- This part carries the shoulder servo of a small desktop robot arm on its turntable, and holds the pivot opposite the servo.
- The datum is the turntable's axis at its flat top: x to the rear, y along the shoulder axis, z up.
- Turntable: four M2 screws on a 16.8 mm circle. Its centre screw, with a 5 mm head, must be reachable from above.
- Shoulder axis: x = 3, z = 21.2.
- Servo: case 66 × 30 mm, from x = -13.5 to 52.5. Its tabs bear at y = -8.5, with M3 holes 75.2 × 18 mm apart about x = 19.5. The case runs back to y = 30.5.
- Pivot: an M3 screw on the shoulder axis. A 24 mm friction disc rubs on a face at y = 35.7.
- The arm's fork swings round it, so stay within 66 mm of the shoulder axis.
- The servo stalls at 2.42 N·m.
- 2,000 a year, for dry rooms.

Three faces are needed: one on the turntable, one for the servo's tabs and one for the pivot. I fold them from one 1.52 mm sheet of 5052-H32, laser-cut and anodised, so no joint between them can slip.

The servo's 2.42 N·m reaches the two tabs as a couple over 75.2 mm, about 32 N up on one and down on the other. That loads each tab in its own plane, where thin sheet is stiff. Slots 1.6 mm wide beside the tabs let them fold without tearing the plate.

The far wall stands 3.7 mm behind the servo's case. That leaves room for a clinch nut in its 4.2 mm hole, so nobody has to hold a nut there. The plate's 8 mm hole lets a driver reach the turntable's centre screw, but only while the servo is out: its case covers the hole, 4.7 mm above the plate. So that screw goes in before the servo.

Both hole groups are repeated in mirror image, so the servo can also sit the other way round. The bends have an inside radius of one sheet thickness.

The part in CadQuery (millimetres):

```python
"""Shoulder bracket. Its origin lies at x = 19.5, y = 3, z = 0 from the brief's datum; the axes are parallel."""

import math
import cadquery as cq

GIANT_LENGTH, GIANT_OFFSET = 66, 16.5
GIANT_HOLES, GIANT_ACROSS = 75.2, 18
GIANT_HORN_FACE = 25.7
CASE_PLAY = 0.2  # between a servo's case and what locates it
M2_CLOSE = 2.2
M3_CLEAR = 3.4
CLINCH_HOLE = 4.2  # for M3 self-clinching nuts and standoffs
SHEET, ARM_SHEET = 1.52, 1.9  # ARM_SHEET is the thickness of the arm's fork
BEND_R = SHEET
PATTERN_BORE, PATTERN_R = 8, 8.4
RELIEF = 1.6  # slots beside the tabs' bends
TABLE_Z = 43.3
TABLE_T = 3.5
TABLE_TOP = TABLE_Z + TABLE_T
SHOULDER_X, ARM_Y, SHOULDER_Z = 3, 3, 68
LOWER_C_HALF = 39.1
INNER_DISC_T = 4.5
PIVOT_STACK = ARM_SHEET + INNER_DISC_T + SHEET

rise = SHOULDER_Z - TABLE_TOP
tab_y = ARM_SHEET + GIANT_HORN_FACE - LOWER_C_HALF
wall_y = LOWER_C_HALF - PIVOT_STACK
lip_y, ear_y = -26, 12
wall_top = 13
half = 41.6
patterns = [(side * (GIANT_OFFSET + SHOULDER_X), -ARM_Y) for side in (-1, 1)]


def pattern_holes(x, y):
    """The system's hole pattern at (x, y), as a tool to cut from the plate."""
    return (
        cq.Workplane("XY", origin=(x, y, 0))
        .circle(PATTERN_BORE / 2)
        .polarArray(PATTERN_R, 0, 360, 4)
        .circle(M2_CLOSE / 2)
        .extrude(SHEET)
    )


def angle_section(x, u, to_u, to_v, t=SHEET):
    """Two square legs from the outer corner (u, 0) to to_u and to_v, in the YZ plane at x; the inside radius is one thickness."""
    inner_u = u + math.copysign(t, to_u - u)
    bend_u = u + math.copysign(2 * t, to_u - u)
    return (
        cq.Workplane("YZ", origin=(x, 0, 0))
        .moveTo(to_u, 0)
        .lineTo(bend_u, 0)
        .tangentArcPoint((u, 2 * t), relative=False)
        .lineTo(u, to_v)
        .lineTo(inner_u, to_v)
        .lineTo(inner_u, 2 * t)
        .tangentArcPoint((bend_u, t), relative=False)
        .lineTo(to_u, t)
        .close()
    )


bend = BEND_R + SHEET
tab_x = GIANT_LENGTH / 2 + CASE_PLAY
tab_top = rise + GIANT_ACROSS / 2 + 4.5
relief_y = tab_y + bend + SHEET

# plate
ears = (
    cq.Workplane("XY", origin=(0, tab_y + bend, 0))
    .box(2 * half, ear_y - tab_y - bend, SHEET, centered=(True, False, False))
    .edges("|Z and >Y")
    .fillet(3)
)
reliefs = (
    cq.Workplane("XY")
    .pushPoints([(side * (tab_x - RELIEF / 2), lip_y) for side in (-1, 1)])
    .slot2D(2 * (relief_y - lip_y) + RELIEF, RELIEF, 90)
    .extrude(SHEET)
)
bracket = (
    cq.Workplane("XY", origin=(0, lip_y, 0))
    .box(GIANT_LENGTH, wall_y - BEND_R - lip_y, SHEET, centered=(True, False, False))
    .union(ears)
    .cut(reliefs)
    .edges("|Z and <Y")
    .fillet(2)
)
for x, y in patterns:
    bracket = bracket.cut(pattern_holes(x, y))
bracket = bracket.cut(
    cq.Workplane("XY")
    .pushPoints([(side * GIANT_HOLES / 2, 0) for side in (-1, 1)])
    .circle(M3_CLEAR / 2)
    .extrude(SHEET)
)

# wall
wall_h = rise + wall_top
wall = (
    angle_section(0, wall_y + SHEET, wall_y - BEND_R - 0.5, wall_h)
    .extrude(GIANT_LENGTH / 2, both=True)
    .edges("|Y and >Z")
    .fillet(3)
)
bracket = bracket.union(wall)

# tabs
for side in (-1, 1):
    tab = (
        angle_section(side * tab_x, tab_y, tab_y + bend + 0.5, tab_top)
        .extrude(side * (half - tab_x))
        .edges("|Y and >Z")
        .fillet(2)
    )
    bracket = bracket.union(tab)

bracket = bracket.cut(
    cq.Workplane("XZ", origin=(0, tab_y, rise))
    .rarray(GIANT_HOLES, GIANT_ACROSS, 2, 2)
    .circle(M3_CLEAR / 2)
    .extrude(-SHEET)
)
bracket = bracket.cut(
    cq.Workplane("XZ", origin=(0, wall_y, rise))
    .pushPoints([(-GIANT_OFFSET, 0), (GIANT_OFFSET, 0)])
    .circle(CLINCH_HOLE / 2)
    .extrude(-SHEET)
)

result = bracket
```
